A waiter robot's lower shell hides its base and carries torso and head; 200 a year. Heights are from the floor, x and y from the robot's axis, front at -y. It stands on a ring at 28 mm with eight M5 screws at (±40, -245), (±260, -114), (±278, 78) and (±105, 231); castors swing 62 mm round (±168, 141) and (±100, -177). Four M5 at (±72, ±52) hold the torso at 940 mm, round a 110 x 116 mm way for the mast. At the back, units 170 mm wide come out between 105 and 378 mm, and electrics stand from 474 to 825 mm. It holds four 22 mm sonars at 468 mm, x ±54 and ±144, a 16 mm stop button on each flank at 109 mm and a charging socket behind; a loudspeaker faces its front at 872 mm. It is wiped wet; 720 mm is its width limit.

A closed, curved body of this size at 200 a year suits rotation moulding: PA6 with an even 4 mm wall. The mould parts into front and rear halves, so the narrow knees and wider hips come free.

The shell is moulded closed, and a router then opens both ends. What remains of the end faces becomes the flanges: the hem takes eight countersunk rivet nuts in 7 mm holes, and the waist has four 5.5 mm clearance holes. The hem's opening has a 64 mm radius bay at each castor, 2 mm more than the castor's swing.

The hem flares to 640 mm to cover the castors, inside the 720 mm allowed. Bosses give the stop buttons and the charging socket flat seats on the curved wall. The rear openings are 196 x 283 mm for the battery and 154 x 356 mm for the electrics, with twelve 8 mm holes round them for the covers' rubber nuts. Nineteen 5 mm holes let the sound out.

The part in build123d (millimetres):

```python
"""Skirt."""

import functools
import math
from build123d import *

WALL = 4
SIDES = (1, -1)  # the robot's left, then its right
CLEAR = {3: 3.4, 4: 4.5, 5: 5.5, 6: 6.6, 8: 9, 10: 10.6}  # clearance holes
RIVET_NUTS = {4: (6, 11), 5: (7, 12)}  # hole and length as set; countersunk, they lie flush in the shells
RIVET_SINK = 1
RIVET_HOLE = {m: hole for m, (hole, _) in RIVET_NUTS.items()}
SKIRT = [(25, 304, -259, 259, 2), (29, 314, -268, 268, 2), (38, 320, -273, 273, 2), (54, 318, -272, 272, 2),
         (80, 309, -263, 263, 2), (118, 286, -243, 243, 2), (170, 246, -208, 208, 2),
         (230, 201, -170, 170, 2), (300, 165, -140, 140, 2), (380, 146, -124, 124, 2), (460, 155, -127, 127, 2),
         (550, 180, -142, 142, 2), (640, 190, -145, 145, 2), (720, 176, -137, 137, 2), (790, 149, -120, 120, 2),
         (850, 128, -106, 106, 2), (893, 120, -101, 101, 2), (921, 119, -100, 100, 2), (936, 115, -96, 96, 2), (943, 105, -87, 87, 2)]
HEM_Z, WAIST_Z = 28, 940  # the waist seam lies behind the tray
HEM_OPENING, CASTOR_BAY = (276, 230), 64  # half axes; radius of the bays in which the castors swing
RELIEF = 0.6  # the front panel and the hip pockets stand proud
APRON = [(136, 15), (120, 100), (122, 165), (136, 215), (146, 266), (140, 320), (134, 380), (138, 445), (163, 525), (196, 590)]  # its edge: x, z
POCKET = [(19, 955), (34, 850), (50, 790), (64, 720), (58, 668), (30, 654)]  # its edge: y, z
POCKET_BORDER = 11
BUTTON_SEAT, BUTTON_TILT, BUTTON_FLAT = (299, 109), 30, 23  # x, z of the boss's face; degrees above level; its radius
SONAR_Z = 468
SONAR_HOLE = 22
SONARS = [(54, 16), (144, 62)]  # x, and degrees out from straight ahead
GRILLE_Z, GRILLE_HOLE, GRILLE_RINGS = 872, 5, [(54, 6), (104, 12)]  # pitch circles and their holes
COVERS = {"Service cover": (146, 652, 0, 202, 404, (465, 839)), "Battery cover": (192, 250, 23, 244, 376, (88, 395))}
HATCHES = {"Service cover": (474, 830), "Battery cover": (100, 383)}  # sill and lintel of the opening behind each
HATCH_R = 24
HATCH_LAND = 24
HATCH_SCREW_INSET = 15
CHARGE_X, CHARGE_Z, CHARGE_FLAT = 155, 150, 15  # boss of the charging socket
WAIST_OPENING = (110, 116)  # a straight driver reaches the neck's screws through it
WAIST_SCREWS = [(sx * 72, sy * 52) for sy in (-1, 1) for sx in SIDES]  # driven upward from inside the skirt
HEM_SCREWS = [(s * x, y) for x, y in ((40, -245), (260, -114), (278, 78), (105, 231)) for s in SIDES]
TORSO = [(937, 105, -87, 87, 2), (942, 116, -96, 93, 2.1), (952, 128, -103, 96, 2.4), (972, 143, -110, 99, 2.8), (1002, 158, -119, 104, 3.3),
         (1035, 171, -129, 112, 3.8), (1075, 177, -133, 114, 4), (1115, 177, -133, 113, 4), (1150, 174, -128, 107, 3.9),
         (1172, 158, -113, 92, 3.5), (1184, 128, -92, 68, 3), (1190, 90, -68, 40, 2.5)]
ARM = [(-12, 1154, 18, 1154, -66, -44, 2), (-30, 1150, 36, 1150, -70, -6, 2.3), (-43, 1138, 49, 1138, -66, 22, 2.6),
       (-52, 1116, 58, 1116, -58, 41, 3), (-54, 1085, 60, 1085, -48, 45, 3), (-51, 1045, 58, 1045, -39, 41, 3),
       (-46, 1002, 54, 1002, -35, 39, 2.8), (-43, 963, 51, 958, -33, 34, 2.6), (-41, 933, 49, 912, -36, 35, 2.6),
       (-41, 915, 44, 868, -39, 39, 2.6), (-45, 904, 22, 834, -39, 39, 2.5), (-53, 898, -16, 817, -38, 37, 2.4),
       (-63, 898, -58, 819, -37, 34, 2.2), (-80, 904, -96, 833, -35, 33, 2), (-108, 914, -132, 851, -33, 32, 2),
       (-146, 926, -168, 872, -30, 30, 2), (-186, 937, -202, 892, -27, 27, 2), (-222, 949, -236, 908, -27, 27, 2)]
CASTOR_AXES = [(s * x, y) for s in SIDES for x, y in ((168, 141), (100, -177))]
UP = (Align.CENTER, Align.CENTER, Align.MIN)
DOWN = (Align.CENTER, Align.CENTER, Align.MAX)


def sin(degrees):
    return math.sin(math.radians(degrees))


def cos(degrees):
    return math.cos(math.radians(degrees))


def circle_of(pcd, count, start=0):
    return [(pcd / 2 * cos(start + 360 * k / count), pcd / 2 * sin(start + 360 * k / count)) for k in range(count)]


def oval(turn, y0, z0, y1, z1, x0, x1, n):
    """A point of the section that runs from a front point to a back point, x0 to x1 wide. n: 2 an ellipse, 4 nearly square."""
    full = (abs(sin(turn)) ** n + abs(cos(turn)) ** n) ** (-1 / n)
    return Vector(x0 + x1 + (x1 - x0) * full * sin(turn), y0 + y1 + (y1 - y0) * full * cos(turn), z0 + z1 + (z1 - z0) * full * cos(turn)) / 2


def faired(values):
    """The batten curve through a column of sizes, as a function of the row number."""
    last, slopes = len(values) - 1, [0] * len(values)
    for _ in range(20):
        for k in range(last + 1):
            near = [i for i in (k - 1, k + 1) if 0 <= i <= last]
            slopes[k] = sum(3 * (values[i] - values[k]) * (i - k) - slopes[i] for i in near) / (2 * len(near))

    def at(row):
        k = min(max(int(row), 0), last - 1)
        t = row - k
        return (1 - t) ** 2 * ((1 + 2 * t) * values[k] + t * slopes[k]) + t * t * ((3 - 2 * t) * values[k + 1] + (t - 1) * slopes[k + 1])
    return at


@functools.cache
def surface(name):
    """Point and outward normal on a shell, from the angle round it and the row number."""
    rows = ARM if name == "arm" else [(front, z, back, z, -half, half, n) for z, half, front, back, n in {"skirt": SKIRT, "torso": TORSO}[name][::-1]]
    columns = [faired(c) for c in zip(*rows)]

    def point(turn, row):
        return oval(turn, *(column(row) for column in columns))

    def normal(turn, row):
        return (point(turn + 0.1, row) - point(turn - 0.1, row)).cross(point(turn, row + 0.01) - point(turn, row - 0.01)).normalized()
    return point, normal, len(rows) - 1


@functools.cache
def skin(name, depth=0):
    """The loft through a shell's rows, or a second loft that lies depth under it."""
    point, normal, last = surface(name)
    rings = []
    for row in (k / 3 for k in range(3 * last + 1)):
        points = [point(turn, row) - normal(turn, row) * depth for turn in range(15, 375, 6)]
        if row in (0, last):  # it ends in flat faces
            middle, across = sum(points, Vector()) / len(points), (point(0, row) - point(180, row)).cross(Vector(1, 0, 0)).normalized()
            points = [p - across * (p - middle).dot(across) for p in points]
        rings.append(points + points[:1])
    side = Face.make_surface_from_array_of_points(rings, tol=0.05, min_deg=3)
    return Solid(Shell([side, *(Face(Wire([edge])) for edge in side.edges() if (edge @ 0 - edge @ 1).length < 0.01)])).fix()


def on_skirt(x, z, way):
    """Where the skirt's front (way -1) or back (way 1) passes x, z: a plane that looks outward."""
    point, normal, last = surface("skirt")
    row = last / 2
    for k in range(2, 24):
        row += math.copysign(last / 2 ** k, point(0, row).Z - z)
    turn = math.degrees(math.atan2(x, way * math.sqrt(point(90, row).X ** 2 - x ** 2)))
    return facing(point(turn, row), normal(turn, row))


def facing(origin, normal):
    """A plane that looks along a normal, with its y upward."""
    return Plane(origin, x_dir=Vector(0, 0, 1).cross(Vector(normal)), z_dir=normal)


def drilled(holes):
    """Drill bodies for a list of (plane, diameter): each goes through one wall, and those of the rivet nuts are countersunk."""
    drills = [Solid.make_cylinder(d / 2, 2 * drill_reach(d), plane.offset(-drill_reach(d))) for plane, d in holes]
    return [drill.fuse(Solid.make_cone(d / 2, d / 2 + 2 * RIVET_SINK, 2 * RIVET_SINK, plane.offset(-RIVET_SINK))) if d in RIVET_HOLE.values() else drill
            for drill, (plane, d) in zip(drills, holes)]


def drill_reach(d):
    return 8 + d / 3


BUTTON_PLANES = [facing((s * BUTTON_SEAT[0], 0, BUTTON_SEAT[1]), (s * cos(BUTTON_TILT), 0, sin(BUTTON_TILT))) for s in SIDES]
CHARGE_PLANE = on_skirt(CHARGE_X, CHARGE_Z, 1).offset(RELIEF)


@functools.cache
def sonar_planes():
    return [facing(on_skirt(s * x, SONAR_Z, -1).origin, (s * sin(turn), -cos(turn), 0)) for x, turn in SONARS for s in SIDES]


@functools.cache
def hatch_screws(name):
    """Two in the top edge, two in the bottom edge, and one in each side."""
    width, _, (low, high) = COVERS[name][3:]
    side = width / 2 - HATCH_SCREW_INSET
    return [on_skirt(s * x, z, 1) for s in SIDES for x, z in ((side - HATCH_R, low), (side, (low + high) / 2), (side - HATCH_R, high))]


def hatch_opening(name):
    """It is cut straight from behind: its plane, and its width, height and corner radius."""
    (y, _, _, width, *_), (sill, lintel) = COVERS[name], HATCHES[name]
    return facing((0, y, (sill + lintel) / 2), (0, 1, 0)), (width - 2 * HATCH_LAND, lintel - sill, HATCH_R / 2)


def skirt_body(depth=0):
    """The skirt as moulded: its outside, or with depth the room inside its wall."""
    whole, sunk = skin("skirt", depth), skin("skirt", depth + RELIEF)
    with BuildPart() as flanks:  # they lie back from the front and rear panels
        with BuildSketch(Plane.XZ):
            with BuildLine():
                edge = Spline([(x - 0.95 * depth, z) for x, z in APRON])
                Polyline(edge @ 1, (400, APRON[-1][1]), (400, APRON[0][1]), edge @ 0)
            make_face()
            mirror(about=Plane.YZ)
        extrude(amount=300, both=True)
        add(sunk, mode=Mode.SUBTRACT)
    pockets = []
    for step in (0, 1):  # a border, and the pocket's panel inside it
        with BuildPart() as pocket:
            with BuildSketch(Plane.YZ.offset(60)):
                with BuildLine():
                    edge = Spline([(s * y * (1 - depth / 110), z) for s in SIDES for y, z in POCKET[::s]], mode=Mode.PRIVATE)
                    inset = step * POCKET_BORDER + 0.45 * depth
                    edge = Spline([edge @ (k / 40) + (edge % (k / 40)).cross(Vector(0, 0, inset)) for k in range(41)])
                    Line(edge @ 1, edge @ 0)
                make_face()
            extrude(amount=200)
            add(whole.moved(Pos((step + 1) * RELIEF, 0, 0)), mode=Mode.INTERSECT)
            mirror(about=Plane.YZ)
        pockets.append(pocket.part)
    with BuildPart() as body:
        add(whole)
        add(flanks.part, mode=Mode.SUBTRACT)
        for pocket in pockets:
            add(pocket)
        for plane, r, slope in [*((p, BUTTON_FLAT, 45) for p in BUTTON_PLANES), (CHARGE_PLANE, CHARGE_FLAT, 30)]:  # bosses
            top = r - depth * sin(slope / 2) / cos(slope / 2)
            with Locations(plane.offset(-depth)):
                Cone(top + 22 * cos(slope) / sin(slope), top, 22, align=DOWN)
        with Locations((0, 0, HEM_Z + depth)):
            Box(800, 800, WAIST_Z - HEM_Z - 2 * depth, align=UP, mode=Mode.INTERSECT)
    return body.part


def skirt_holes():
    grille = [(0, 0)] + [p for pcd, count in GRILLE_RINGS for p in circle_of(pcd, count, 90)]
    return [*((p, SONAR_HOLE) for p in sonar_planes()),
            *((on_skirt(x, GRILLE_Z + z, -1), GRILLE_HOLE) for x, z in grille),
            *((p, 16.2) for p in [*BUTTON_PLANES, CHARGE_PLANE]),  # IEC 60947-5-1 and GX16 panel holes
            *((p, 8) for name in COVERS for p in hatch_screws(name)),
            *((Plane((x, y, WAIST_Z)), CLEAR[5]) for x, y in WAIST_SCREWS),
            *((Plane((x, y, HEM_Z), z_dir=(0, 0, -1)), RIVET_HOLE[5]) for x, y in HEM_SCREWS)]


outside, room, holes = skirt_body(), skirt_body(WALL), drilled(skirt_holes())
with BuildPart() as skirt:
    add(outside)
    add(room, mode=Mode.SUBTRACT)
    with BuildSketch(Plane.XY.offset(HEM_Z)):
        Ellipse(*HEM_OPENING)
        with Locations(CASTOR_AXES):
            Circle(CASTOR_BAY)
    with BuildSketch(Plane.XY.offset(WAIST_Z)):
        RectangleRounded(*WAIST_OPENING, 20)
    extrude(amount=WALL + 1, both=True, mode=Mode.SUBTRACT)
    for plane, sizes in map(hatch_opening, HATCHES):
        with BuildSketch(plane):
            RectangleRounded(*sizes)
        extrude(amount=120, both=True, mode=Mode.SUBTRACT)
    add(holes, mode=Mode.SUBTRACT)

result = skirt.part
```
